Eight pump tubes end in this block on each side of a pump; the user hangs it in by hand. Datum: rotor middle; x along it, y sideways, z up.

- Seat at z 27.5, x ±48, with 3.2 mm corner radii, beside a spine at y 9.5 that rises to z 32. The block slides in along y. A ledge to y 15, underside z 24, is there to hook under for x within ±42. The shut pump's wall, at y 19 up to z 23.6, then blocks the way out.
- Connectors at y 19, pitch 9: flange 5 mm, 1 mm thick, with a 5 mm hose barb above it; press shank 4.08 mm, 4 mm long, with a 4.3 mm biting ring near its end; then a 6 mm barb pointing down, with its flange seat at z 50.5. Tubes must be easy to push on.
- On the inlet side, a 4 x 16 mm key pin at x -38.5, z 34.2 must stand 8 mm out towards the spine.

The tubes pull with up to 50 N together. It is autoclaved at 121 °C. Yearly need: 600.

PP stands the autoclave and grips press fits. Milling from the inner and outer side forms the shape without a mould; the connector holes are reamed from above.

The body is 95.6 mm long and 14.3 mm deep, with 0.2 mm of play in its seat. Its lower inside corners are cut back to clear the seat's radii. Two toes reach down and hook under the ledge with 0.1 mm of play. They end at y 18.85, so the shut pump traps them.

The barbs stand in a recess 70 mm wide and 19 mm high, open towards the spine. With the block in the hand, each tube can be seen and pushed home. A 2.5 mm wall covers the outside.

Above the recess, 4 mm of material takes the connectors' shanks in reamed 4 mm holes. The flanges sit in pockets 6 mm deep, so the upper barbs end flush with the top, safe from knocks. Across the 70 mm span, 50 N gives about 3 MPa.

Every block has the 3.9 mm key hole, so one shape serves both sides; only the inlet block gets the pin.

CAD program (build123d, mm):

```python
"""Anchor block. Slides in from the side with its toes under the ledge, where the shut pump's wall locks them in. Its barbs stand in an open recess."""

from build123d import *

UP = (0, 0, 1)
RIGHT = (0, -1, 0)
CUT = Mode.SUBTRACT
stop_d = 4
stop_l = 16
well_pitch = 9
pump_half = 24
roof = 24
ledge = 27.5
pump_top = 32
spine_half = 9.5
ledge_half = 15
seat_half = 48
key_at = (37, -4, pump_top)
channel_half = 19
channels = [(k - 3.5) * well_pitch for k in range(8)]  # pitch 9
anchor_y, anchor_h, port_y, port_d = (spine_half + 0.2, pump_half), 29, 19, 4
anchor_wall, anchor_post, toe_x, toe_y, toe_z = 2.5, 35, 38.7, (ledge_half + 0.1, channel_half - 0.15), (20, roof - 0.1)
port_z = anchor_h - 6  # the barbs lie sunk, clear of knocks
shank_l = 4


def at(point, out=UP, across=None):
    """The place at a point whose z axis points out."""
    return Plane(origin=point, x_dir=across, z_dir=out).location


KEY = at((-key_at[0] - 1.5, anchor_y[0], pump_top + 2.2), RIGHT)  # the key pin's place: every block has the hole, only the inlet block gets the pin, which on the outlet seat strikes a marker on the spine


def block(x, y, z, r=0, mode=Mode.ADD):
    """A box between two limits on each axis, its upright edges rounded."""
    box = Solid.make_box(x[1] - x[0], y[1] - y[0], z[1] - z[0], Plane((x[0], y[0], z[0])))
    add(box.fillet(r, box.edges().filter_by(Axis.Z)) if r else box, mode=mode)


def both(half):
    return -half, half


def holes(places, d, deep, home=Location()):
    """Holes that go in against each place's z axis; home is where the piece stands among those places."""
    add([Solid.make_cylinder(d / 2, deep, Plane(home.inverse() * p).offset(-deep)) for p in places], mode=CUT)


with BuildPart() as anchor:
    block(both(seat_half - 0.2), anchor_y, (ledge, ledge + anchor_h))
    for s in (-1, 1):
        block(sorted((s * anchor_post, s * toe_x)), (anchor_y[0], toe_y[1]), (toe_z[0], ledge))
        block(sorted((s * (seat_half - 3.5), s * seat_half)), (0, toe_y[0]), (ledge, pump_top + 2), mode=CUT)
    block(both(seat_half), (0, toe_y[0]), (toe_z[1], ledge), mode=CUT)
    with BuildSketch(Plane.XZ), Locations((0, ledge)):
        RectangleRounded(2 * anchor_post, 2 * (port_z - shank_l), 2.1)
    extrude(amount=anchor_wall - anchor_y[1], mode=CUT)
    holes([KEY], stop_d - 0.1, stop_l / 2)
    holes([Pos(x, port_y, ledge + anchor_h) for x in channels], 5.5, anchor_h - port_z)
    holes([Pos(x, port_y, ledge + port_z) for x in channels], port_d, shank_l + 2)

result = anchor.part
```
